- Holds a mower's cutter motor and hangs on four links; it moves 55 mm up and down. 100,000 a year; wet below, dry inside.
- Datum: the disc's axis at the cup's underside. Forward and up are positive.
- Motor: stands inside on the floor at 3 mm, up to 34 mm in radius. Its nose, 25.4 mm, passes down. Three M4 screws from below at radius 20, one of them straight ahead; a 48 x 1.5 O-ring under its foot.
- Guard: four 3.5 mm thread-forming screws from below at radius 33, at 45 degrees to straight ahead, clamping a bellows' flange. The bellows leaves radius 42 up to 48 high at the middle cutting height, and up to 68 high with the cup at its lowest, 20 mm further down.
- Links: pressed 5.94 mm pins across at 45 ahead, 79 and 111 high; the links' inner faces at x = ±16.6. Each link loads its pin with up to 250 N.
- Lift: a slider 23 mm wide, 82 behind, grips a plate 3 mm thick at 106 to 109 and shifts 7 mm rearward.
- Motor cables leave to the left, 79 high.

The cup has to pass the bellows below and reach links and lift above, so it is a deep, slim beaker: about 77 mm across at the foot, 79 at the top and 109 high. The wall is 2.8 mm and the floor 3 mm.

PP-GF30 is stiff enough and takes up hardly any water. It is injected through the floor, with the inside on a core; the walls lean 0.6 degrees for release.

Two lugs, 4.2 mm thick at the cup's rim, stand at the front. Their 5.85 mm holes grip the pins and are formed by a slide with two pins. Draft leaves 3.6 mm at the lower hole, which sees 250 / (5.85 x 3.6) = 12 MPa, and a fifth more if only one side is loaded, since the link sits outside the lug.

At the rear a fork with a slot of 23.5 mm, open behind, lets the slider shift. Two ribs under it lead back to the wall. The floor has a 26 mm hole, the O-ring's groove and four cored bosses for the guard. A notch in the left wall passes the cables.

The model, in CadQuery:

```python
"""Motor cup.

The origin lies on the disc's axis, 64 mm under the cup's underside; -Y points ahead, X to the left and Z up.
DECK_Y, KNOB_Y and LUG_Y count from the mower's rear axle.
"""

import math
import cadquery as cq

WALL = 3  # floor and fork
DRAFT = 1
COVE = WALL / 2
PILOT = 2.8
BOSS = 7.5
M4_CLEAR = 4.5
CORD_DEEP = 1.15
CORD_WIDE = 2
KNOB_Y = -83
DECK_Y = -165
CUP_R = 39
CUP_Z = 64
CUP_TOP = 173
GUARD_SCREW_R = 33
MOTOR_SCREW_R = 20
MOTOR_RING = 48
CUP_NOTCH = 135
ARM_X = 16.6
LUG_Y = -210
PIVOTS_Z = (143, 175)
PIN_SEAT = 5.85
PIVOT_TOP = PIVOTS_Z[1] + 7
FORK_Z = CUP_TOP - WALL
SLIDER = 23


def slope(degrees):
    return math.tan(math.radians(degrees))


def turned(profile):
    """A solid turned about Z from a profile of corners (r, z)."""
    return cq.Workplane("XZ").polyline(profile).close().revolve(360, (0, 0, 0), (0, 1, 0))


def tapered(r, top, bottom, draft):
    """A round body of radius r at the top; it narrows toward the bottom by the draft."""
    return turned([(0, bottom), (r - (top - bottom) * slope(draft), bottom), (r, top), (0, top)])


def block(wide, long, x, y, start, end, draft):
    """A rectangle drawn from start to end; it narrows on the way by the draft."""
    inset = abs(end - start) * slope(draft)
    return (
        cq.Workplane("XY", origin=(x, y, start))
        .rect(wide, long)
        .workplane(offset=end - start)
        .rect(wide - 2 * inset, long - 2 * inset)
        .loft(ruled=True)
    )


def ring_groove(bore, face):
    """The groove for an O-ring of that bore in a face that looks up."""
    inner, floor, lean = bore / 2 - 0.15, face - CORD_DEEP, CORD_DEEP * slope(3)
    return turned([(inner, floor), (inner + CORD_WIDE, floor), (inner + CORD_WIDE + lean, face), (inner - lean, face)])


def cup_notch():
    """Where the motor's lead leaves the cup."""
    return (
        cq.Workplane("YZ", origin=(CUP_R - 8, 0, 0))
        .polyline([(-4, CUP_NOTCH), (4, CUP_NOTCH), (6, CUP_TOP + 1), (-6, CUP_TOP + 1)])
        .close()
        .extrude(12)
        .edges("|X")
        .edges("<Z")
        .fillet(3.5)
    )


lug, screw, floor = LUG_Y - DECK_Y, KNOB_Y - DECK_Y, CUP_Z + WALL

cup = tapered(CUP_R + 0.5, CUP_TOP, CUP_Z, 0.6)
for side in (1, -1):
    x = side * (ARM_X - 2.4)
    cup = cup.union(block(4.2, 22, x, lug + 4, CUP_TOP, PIVOTS_Z[0] - 7, 0.6))
    cup = cup.union(block(4.2, 14, x, lug, CUP_TOP, PIVOT_TOP, 0.6))

# fork that the float slider holds
inset = WALL * slope(DRAFT)
fork_top = cq.Sketch().rect(41, screw - 14).vertices().fillet(4)
fork_under = cq.Sketch().rect(41 - 2 * inset, screw - 14 - 2 * inset).vertices().fillet(4 - inset)
fork = (
    cq.Workplane("XY", origin=(0, screw / 2 + 23, CUP_TOP))
    .placeSketch(fork_top, fork_under.moved(cq.Location((0, 0, -WALL))))
    .loft(ruled=True)
)
cup = cup.union(fork)
for x in (-19, 19):
    rib = (
        cq.Workplane("XY", origin=(x, 0, FORK_Z + 1))
        .center(0, screw / 2 + 18)
        .rect(2.6, screw - 24)
        .workplane(offset=-35, origin=(x, CUP_R - 7, 0))
        .rect(1.8, 3)
        .loft(ruled=True)
    )
    cup = cup.union(rib)

room = tapered(CUP_R - 2.3, CUP_TOP, floor, 0.6).faces("<Z").edges().fillet(COVE)
slider_slot = (
    cq.Workplane("XY", origin=(0, screw + 6, FORK_Z - 1))
    .rect(SLIDER + 0.5, 40)
    .extrude(WALL + 2)
    .edges("|Z")
    .fillet(8)
)
cup = cup.cut(room).cut(slider_slot).cut(cup_notch())

bosses = (
    cq.Workplane("XY", origin=(0, 0, floor - 1))
    .polarArray(GUARD_SCREW_R, 45, 360, 4)
    .circle(BOSS / 2 + 10 * slope(DRAFT))
    .extrude(10, taper=DRAFT)
)
cup = cup.union(bosses)

underside = cq.Workplane("XY", origin=(0, 0, CUP_Z))
cup = (
    cup.cut(underside.circle(13).extrude(WALL))
    .cut(ring_groove(MOTOR_RING, floor))
    .cut(underside.polarArray(MOTOR_SCREW_R, 30, 360, 3).circle(M4_CLEAR / 2).extrude(WALL))
    # cored holes for thread-forming screws
    .cut(underside.polarArray(GUARD_SCREW_R, 45, 360, 4).circle(PILOT / 2).extrude(10, taper=0.5))
    .cut(cq.Workplane("YZ").pushPoints([(lug, z) for z in PIVOTS_Z]).circle(PIN_SEAT / 2).extrude(30, both=True))
)

result = cup
```
